This part joins a toy car's nose to its body so that the nose can fold back. We need 100,000 a year.

Datum: rear pin axis at the car's middle plane; x toward the front pin, y left, z up.

- Pins: 1.5 mm, at x 0 and 5.3, 37.7 long, pushed in from the left. Heads 2.3 x 0.5; knurl crests 1.6. Both must stay fast in your part.
- Rear pin: body and canopy knuckles, radius 2, fill |y| 4.9 to 14.2. Sprung lands on the body's eyes face inward, 9.26 apart, and must rub on you.
- Each of the body's eyes stands on a post, |y| 6.55 to 8.65. When shut, the post's front face runs from x 2.0, z 0.4 to x 3.5, z -2.2: clear it.
- Front pin: nose knuckles, radius 1.85, at |y| 8.9 to 14.2. Sprung teeth at |y| 1.4 to 2.8 press from below, to 1.66 from the axis.
- When shut, lap over the tips of the side shells' tabs: x 2.3 to 4.1, z -5.3 to -3.1, outer face |y| 18.3.
- Continue the wheel arch out to |y| 22.3.

You swing 120 degrees and the nose 80. A child may pull the nose with 67 N.

The link has to be a hinge, a friction surface and a lock in one piece, so it is an ABS moulding.

The body is a hull round both pins, of radius 2 and 1.85 mm. Gaps with 0.15 mm of play take the knuckles. The middle knuckle is left 9.5 mm wide, so the body's lands pinch it by 0.12 mm a side.

Long cores for 1.5 mm holes would be fragile. Only the outer knuckles therefore have closed bores, formed by a slide at each end. Between them the pins lie in 1.6 mm grooves, open below, which draw with the mould.

The bores are 1.53 mm, so the 1.6 mm knurls bite in the left knuckle; the right one carries the tips. Sunk seats hide the heads. The wall round the front bore is only 1.1 mm and must be checked for cracks.

A 1.6 mm cheek at each end starts at |y| 18.6, 0.3 mm outside the shell's tab. It carries the arch flare.

The part in FreeCAD (millimetres):

```python
"""Cowl link. Origin on the rear pin, x toward the front pin."""

import math
import FreeCAD as App
import Part
from FreeCAD import Vector

WALL = 1.6
COWL_PIN = (1.5, 37.7, 2.3, 0.5, 2.2)
FORK_PLAY = 0.03
COWL_FORK_D = COWL_PIN[0] + FORK_PLAY
FLARE_Y = 22.3
LINK_L = 5.3
KNUCKLE_R, NOSE_KNUCKLE_R, KNUCKLE_PLAY = 2, 1.85, 0.15
CANOPY_KNUCKLE_Y, NOSE_KNUCKLE_Y = (4.9, 14.2), (8.9, 14.2)
COWL_POST_Y = (6.55, 8.65)
LINK_Y, LINK_SLOT, GROOVE_W = 20.2, 2.2, COWL_PIN[0] + 0.1
COWL_HEAD_Y = 18.6, 19.3  # seats of the rear and the front pin's head, in the link's left end
LINK_CHEEK = [(-1.6, -1), (0.2, -4.6), (3, -5.4), (6.5, -3.3), (6.6, -1)]
LINK_FLARE = [(-0.3, -3.6), (0.2, -4.6), (3, -5.4), (5, -4.2), (2.1, -2.8)], [(-0.1, -4), (0.2, -4.6), (3, -5.4), (3.7, -4.98), (0.8, -3.7)]
Y_AXIS = Vector(0, 1, 0)


def polygon_face(corners):
    """A flat face through corners."""
    return Part.Face(Part.makePolygon([*corners, corners[0]]))


def side_prism(y, points, length):
    """Points (x, z), extruded from y along +y."""
    return polygon_face([Vector(x, y, z) for x, z in points]).extrude(Y_AXIS * length)


def plan_box(x0, x1, y0, y1):
    return Part.makeBox(x1 - x0, y1 - y0, 6, Vector(x0, y0, -3))


# both knuckles and their common tangents
lean = (KNUCKLE_R - NOSE_KNUCKLE_R) / LINK_L
rise = math.sqrt(1 - lean**2)
rear_x, rear_z = KNUCKLE_R * lean, KNUCKLE_R * rise
front_x, front_z = LINK_L + NOSE_KNUCKLE_R * lean, NOSE_KNUCKLE_R * rise
rear_low, rear_high = Vector(rear_x, 0, -rear_z), Vector(rear_x, 0, rear_z)
front_low, front_high = Vector(front_x, 0, -front_z), Vector(front_x, 0, front_z)
profile = Part.Wire([
    Part.Arc(rear_low, Vector(-KNUCKLE_R, 0, 0), rear_high).toShape(),
    Part.LineSegment(rear_high, front_high).toShape(),
    Part.Arc(front_high, Vector(LINK_L + NOSE_KNUCKLE_R, 0, 0), front_low).toShape(),
    Part.LineSegment(front_low, rear_low).toShape(),
])
link = Part.Face(profile).extrude(Y_AXIS * LINK_Y)
link = link.fuse(side_prism(LINK_Y - WALL, LINK_CHEEK, WALL)).removeSplitter()
link = link.cut(Part.makeCylinder(30, 20, Vector(0, 19.5, 0), Vector(-0.2, 1, 0.35)))  # the ends lean like the canopy's sides

# the flare's upper side is folded along a diagonal
p, q = [[Vector(x, y, z) for x, z in points] for points, y in zip(LINK_FLARE, (LINK_Y, FLARE_Y))]
sides = [(p[i], p[(i + 1) % 5], q[(i + 1) % 5], q[i]) for i in (0, 1, 2, 4)]
sides += [(p[3], p[4], q[3]), (p[4], q[4], q[3])]
flare = Part.makeSolid(Part.Shell([polygon_face(corners) for corners in [p, q, *sides]]))
link = link.fuse(flare).removeSplitter()

# gaps for the knuckles of canopy and nose, and the middle slot
(y0, y1), (y2, y3) = CANOPY_KNUCKLE_Y, NOSE_KNUCKLE_Y
link = link.cut(plan_box(-3, KNUCKLE_R + KNUCKLE_PLAY, y0 - KNUCKLE_PLAY, y1 + KNUCKLE_PLAY))
link = link.cut(plan_box(LINK_L - NOSE_KNUCKLE_R - KNUCKLE_PLAY, 9, y2 - KNUCKLE_PLAY, y3 + KNUCKLE_PLAY))
link = link.cut(plan_box(2.6, 9, -1, LINK_SLOT / 2))
link = link.cut(side_prism(COWL_POST_Y[0] - 0.3, [(2.1, 0.4), (3.65, -2.2), (2.1, -2.2)], y2 - COWL_POST_Y[0] + 0.3))  # clears the post under the body's eye

# each pin is fast by its knurl in the left knuckle, is borne by the right one, and passes under the inner ones in open grooves
for x in (0, LINK_L):
    link = link.cut(Part.makeCylinder(COWL_FORK_D / 2, 9, Vector(x, y1, 0), Y_AXIS))
    left, right = x - GROOVE_W / 2, x + GROOVE_W / 2
    arch = Part.Arc(Vector(left, 0, 0), Vector(x, 0, GROOVE_W / 2), Vector(right, 0, 0)).toShape()
    walls = Part.makePolygon([Vector(right, 0, 0), Vector(right, 0, -3), Vector(left, 0, -3), Vector(left, 0, 0)])
    link = link.cut(Part.Face(Part.Wire([arch, *walls.Edges])).extrude(Y_AXIS * y2))

link = link.fuse(link.mirror(Vector(0, 0, 0), Y_AXIS)).removeSplitter()
for x, y in zip((0, LINK_L), COWL_HEAD_Y):
    link = link.cut(Part.makeCylinder((COWL_PIN[2] + 0.1) / 2, 3, Vector(x, y, 0), Y_AXIS))

result = link.removeSplitter()
Part.show(result)
```
